We need the bottom ring of a high-vacuum pump's casing, by which the casing is fixed to the base. There are 300 pumps a year.

Heights are from the base's top face. The base is aluminium, 240 mm across, with a recess 195 mm across and 5.5 mm deep. Round the recess is a seal room, out to 203.4 mm and 2.25 mm deep, for a 3 mm cord. The recess's own wall is missing there, so this part must close the room's inner side. Eight M8 threads, 16 deep, lie on a 220 mm circle.

Above, the casing's stainless barrel starts at 20 mm: 190 mm inside, 195 mm outside, joined for good and vacuum-tight. Stator rings up to 189.6 mm across stand inside.

Air presses the casing down with 0.1 x π x 97.5² = 3 kN. A rotor that stops in 0.1 s may twist the joint with 276 N·m. The casing comes off at overhaul, after many 100 °C bakes.

The barrel is thin stainless and the joint must be vacuum-tight, so this ring is 304 stainless too and is welded to it. I turn it, and finish the seal face and spigot after welding, because welds pull.

On top stands a collar, 3 mm high and 2.5 mm thick like the barrel. Two equal edges melt evenly, and the weld stays off the heavy flange.

Below, a spigot 194.9 mm across centres the casing and forms the seal room's inner wall. It is 5 mm deep in a 5.5 mm recess, so the flange seats metal to metal and the room's depth sets the squeeze.

The flange is 240 mm across, like the base, and 17 mm thick. An M8 x 30 screw then reaches 13 mm into the aluminium. If the rotor stops suddenly, each screw's share is 276 / (8 x 0.11) = 314 N sideways, which the clamped faces take by friction.

Two M6 threads on the same circle take screws that push the casing off when the seal sticks.

The part in build123d (millimetres):

```python
"""Casing flange."""

from collections import namedtuple
from build123d import *

Bolts = namedtuple("Bolts", "size length count radius start vented", defaults=[False])
FIT = 0.03
EDGE = 0.5
BASE_R = 120
SPIGOT = 5
FLANGE_T = 17
COLLAR = 3
BARREL_R = 97.5
BARREL_IN = 95
CASING_BOLTS, JACK_HOLES = Bolts(8, 30, 8, 110, 22.5), Bolts(6, FLANGE_T, 2, 110, 0)
CLEAR = {3: 3.4, 4: 4.5, 5: 5.5, 6: 6.6, 8: 9}


def turned(*corners, arc=360):
    """Revolves a section about z. A corner is (r, z), or (r, z, chamfer or fillet, size)."""
    with BuildSketch(Plane.XZ) as section:
        Polygon(*[corner[:2] for corner in corners], align=None)
        for r, z, ease, size in (corner for corner in corners if len(corner) == 4):
            ease(section.vertices().sort_by_distance((r, z, 0))[0], size)
    revolve(section.sketch, Axis.Z, arc)


def circle_of(bolts):
    return PolarLocations(bolts.radius, bolts.count, bolts.start).local_locations


def sink(face, radius, depth, places=(Location(),)):
    """Round holes into a face."""
    with BuildSketch(face) as holes, Locations(*places):
        Circle(radius)
    extrude(holes.sketch, -depth, mode=Mode.SUBTRACT)


def clear(face, bolts, depth):
    sink(face, CLEAR[bolts.size] / 2, depth, circle_of(bolts))


def top(z):
    return Plane.XY.offset(z)


with BuildPart() as flange:
    turned((BARREL_IN, -SPIGOT, chamfer, EDGE), (BARREL_R - FIT, -SPIGOT, chamfer, EDGE), (BARREL_R - FIT, 0),
           (BASE_R, 0, chamfer, EDGE), (BASE_R, FLANGE_T, fillet, 2), (BARREL_R, FLANGE_T, fillet, 1),
           (BARREL_R, FLANGE_T + COLLAR), (BARREL_IN, FLANGE_T + COLLAR))
    clear(top(FLANGE_T), CASING_BOLTS, FLANGE_T)
    sink(top(FLANGE_T), JACK_HOLES.size / 2, FLANGE_T, circle_of(JACK_HOLES))

result = flange.part
```
